Front and left wall of a thermal printer's case that hangs under a desk. From the paper's middle, the front face and the underside (x, y, z, mm): the left wall's outside is at x −91; a second part brings the right wall (x 118), 136 high with a flange turned in at the top for two more pins, and the rear wall (y 360), 133 high. The desk's underside is at z 136. Two pins hang from it at x −79, y 90 and 320: shoulder 5 mm, head 8.5 mm, 1.9 mm of room above the head. The printer, about 50 N on four pins, slides 8 mm back on to them. Two M4 screws, up into the desk through an ear of the second part behind the rear wall, lock it there.

The front must pass a door 137 × 77 from the underside up, its upper left corner rounded to 6 mm, 110 mm paper at z 85, and a lever at x 66 to 78 that it stops at z 110. Lamps of 4 mm sit at (93, 84), (78, 53), (88, 53) and (98, 53), a 9 mm button at (93, 67). The floor takes M3 at z 11, y 39, 188 and 337. Sixty a year.

Two walls that meet at a corner are one folded sheet: 1.5 mm DC01, laser cut with all its openings, then bent, welded to the other half and powder coated with it. Before the bending its cut edges, drawn square, are brushed round by 0.2 to 0.5 mm, for hands reach in at the door. The left front corner is a bend and needs no dressing.

A 22 mm flange turns in at the top of the left wall and hangs on the pins. At 1.5 mm it fits the 1.9 mm over their heads. Each keyhole has a 10 mm entry for the 8.5 mm head, 8 mm behind the pin's final place, and a 5.5 mm slot for the shoulder. The load is only some 12 N a pin.

The front plate rises to 136 mm, level with the flange, and closes the gap to the desk. The door opening is 139 wide and 78 high, 1 mm clear at the sides and the top. The paper slot is 118 × 6, so the web has 4 mm at each edge. The lever's window ends at z 110, where its edge is the stop. Holes of 4.5 and 10 mm clear lamps and button.

The model, in OpenSCAD:

```openscad
// Printer shell. The front and the left side.

$fn = 96;
eps = 0.01;

SCREW_CLEARANCE = 3.4;
HANGER_CLEARANCE = 5.5;
HANGER_HOLE = 10;
SKIN = 1.5;  // covers
PRINTER_W = 209;
PRINTER_DEEP = 360;
PRINTER_HIGH = 136;
PRINTER_LEFT = -297;
PAPER_X = -206;
CASE_FLANGE = 22;
PRINTER_SLIDE = 8;
PRINTER_PIN_Y = [90, 320];
FLOOR_SCREW_Y = [39, 188, 337];
FLOOR_SCREW_Z = 11;
FLOOR_SCREW_LENGTH = 5;
DOOR_W = 137;
DOOR_HIGH = 77;
DOOR_R = 6;
DOOR_GAP = 1;
PAPER_Z = 85;
PAPER_SLOT = [118, 6];
PAPER_SLOT_R = 1;
CHEEK_IN = 57;
CHEEK_T = 8;
CHEEK_OUT = CHEEK_IN + CHEEK_T;
PADDLE_W = 12;
LEVER_WINDOW_TOP = 110;
CONTROL_X = 93;
CONTROL_Z = 64;
CONTROL_LAMPS = [[0, 20], [-15, -11], [-5, -11], [5, -11]];
LAMP_D = 4.5;
CONTROL_BUTTON = [0, 3];
BUTTON_D = 9;

left = PRINTER_LEFT - PAPER_X;
right = left + PRINTER_W;
top = PRINTER_HIGH - 2 * SKIN;

// Rectangle from the origin, with that corner rounded.
module round_corner(x, y, r) {
    polygon(concat(
        [for (a = [180 : 360 / $fn : 270]) [r + r * cos(a), r + r * sin(a)]],
        [[x, 0], [x, y], [0, y]]
    ));
}

// Section of a sheet folded at the origin, with legs along +x and +y; the inside radius is t.
module fold(x, y, t) {
    difference() {
        round_corner(x, y, 2 * t);
        translate([t, t]) round_corner(x, y, t);
    }
}

module door_window() {
    w = DOOR_W + 2 * DOOR_GAP;
    h = DOOR_HIGH + DOOR_GAP;
    r = DOOR_R + DOOR_GAP;
    hull() {
        translate([-w / 2 + r, h - r]) circle(r);
        translate([-w / 2, -1]) square([w, 1]);
        translate([w / 2 - 1, -1]) square([1, h + 1]);
    }
}

module windows() {
    door_window();
    translate([0, PAPER_Z])
        offset(r = PAPER_SLOT_R)
            square([PAPER_SLOT[0] - 2 * PAPER_SLOT_R, PAPER_SLOT[1] - 2 * PAPER_SLOT_R], center = true);
    translate([CHEEK_OUT - 1, DOOR_HIGH - 2])
        square([PADDLE_W + 3, LEVER_WINDOW_TOP - DOOR_HIGH + 2]);
    translate([CONTROL_X, CONTROL_Z]) {
        for (p = CONTROL_LAMPS)
            translate(p) circle(d = LAMP_D);
        translate(CONTROL_BUTTON) circle(d = BUTTON_D + 1);
    }
}

module keyhole() {
    hull()
        for (y = [-1, PRINTER_SLIDE])
            translate([0, y]) circle(d = HANGER_CLEARANCE);
    translate([0, PRINTER_SLIDE]) circle(d = HANGER_HOLE);
}

difference() {
    union() {
        // front and left side
        translate([left, 0, 0])
            linear_extrude(top)
                fold(PRINTER_W, PRINTER_DEEP, SKIN);
        // upper edge of the front
        translate([left + 2 * SKIN, 0, top - 1])
            cube([right - left - 2 * SKIN, SKIN, PRINTER_HIGH - top + 1]);
        // top flange of the side
        translate([left, PRINTER_DEEP, PRINTER_HIGH])
            rotate([90, 0, 0])
                linear_extrude(PRINTER_DEEP - 4)
                    mirror([0, 1])
                        fold(CASE_FLANGE, PRINTER_HIGH - top + 1, SKIN);
    }

    translate([0, SKIN + eps, 0])
        rotate([90, 0, 0])
            linear_extrude(SKIN + 2 * eps)
                windows();

    // floor screws
    for (y = FLOOR_SCREW_Y)
        translate([left - eps, y, FLOOR_SCREW_Z])
            rotate([0, 90, 0])
                cylinder(d = SCREW_CLEARANCE, h = FLOOR_SCREW_LENGTH + eps);

    for (y = PRINTER_PIN_Y)
        translate([left + 12, y, PRINTER_HIGH - SKIN - eps])
            linear_extrude(SKIN + 2 * eps)
                keyhole();
}
```
